- Carries the gearbox that drives a robot's carriage along a toothed rack, and lets a fitter set the tooth backlash.
- Datum: gearbox axis on the deck; x runs along the track, and the rack lies toward −y.
- Gearbox: flange 142 mm square, 110 mm pilot pointing down through the deck, four M8 threads 14 mm deep on a 165 mm circle at 45°. The flange must sit 15 mm above the deck to bring the pinion level with the rack.
- Deck: 132 mm opening; four M10 threads at (±93, ±52).
- The pinion, module 3, must back out of mesh by more than 6 mm.
- An M8 push screw bears at x = −35, y = 75, 9 mm above the deck.
- Peak tooth force 4,000 N along x, and about 1,550 N pushing away from the rack.
- 120 a year.

The gearbox and rack fix the height, so the plate is 15 mm S235, laser cut to 220 × 150 mm. The 110 mm pilot seat is then milled, because it sets where the pinion stands.

Four slots, 11 mm wide and 23 mm long, run toward the rack. An M10 screw can shift 6.5 mm from the middle, just more than the 6 mm of tooth overlap. The slots lie outside the gearbox flange, so a key reaches the screws from above.

The gearbox is screwed on from below. Counterbores 8.5 mm deep sink the M8 heads clear of the deck and leave 6.5 mm of plate under them.

The push screw meets the plain edge at y = 75 and backs up the separating force. Along the track, friction under the four M10 screws holds: even at 25 kN each and 0.12, that is 12 kN against 4.

The part in CadQuery (millimetres):

```python
"""Drive plate."""

import cadquery as cq

CLEAR = {3: 3.4, 4: 4.5, 5: 5.5, 6: 6.6, 8: 9, 10: 11, 12: 13.5, 16: 17.5}  # clearance holes
SINK_D = 14  # counterbores for M8
LEAD_IN = 0.8

DRIVE_PLATE_L, DRIVE_PLATE_W, DRIVE_PLATE_T, DRIVE_PLATE_R = 220, 150, 15, 8
DRIVE_SLOTS, DRIVE_SLOT_L = (186, 104), 23
GEARBOX_PILOT = 110
GEARBOX_HOLES = 165
GEARBOX_SINK = 8.5

plate = (
    cq.Workplane("XY")
    .box(DRIVE_PLATE_L, DRIVE_PLATE_W, DRIVE_PLATE_T, centered=(True, True, False))
    .edges("|Z")
    .fillet(DRIVE_PLATE_R)
)
plate = (
    plate.faces(">Z")
    .workplane(origin=(0, 0, DRIVE_PLATE_T))
    .rarray(*DRIVE_SLOTS, 2, 2)
    .slot2D(DRIVE_SLOT_L, CLEAR[10], 90)
    .cutThruAll()
)

# A through bore with a lead-in
plate = plate.faces(">Z").workplane(origin=(0, 0, DRIVE_PLATE_T)).hole(GEARBOX_PILOT)
plate = plate.faces(">Z").edges(cq.selectors.RadiusNthSelector(-1)).chamfer(LEAD_IN)

plate = (
    plate.faces("<Z")
    .workplane(origin=(0, 0, 0))
    .polarArray(GEARBOX_HOLES / 2, 45, 360, 4)
    .cboreHole(CLEAR[8], SINK_D, GEARBOX_SINK)
)

result = plate
```
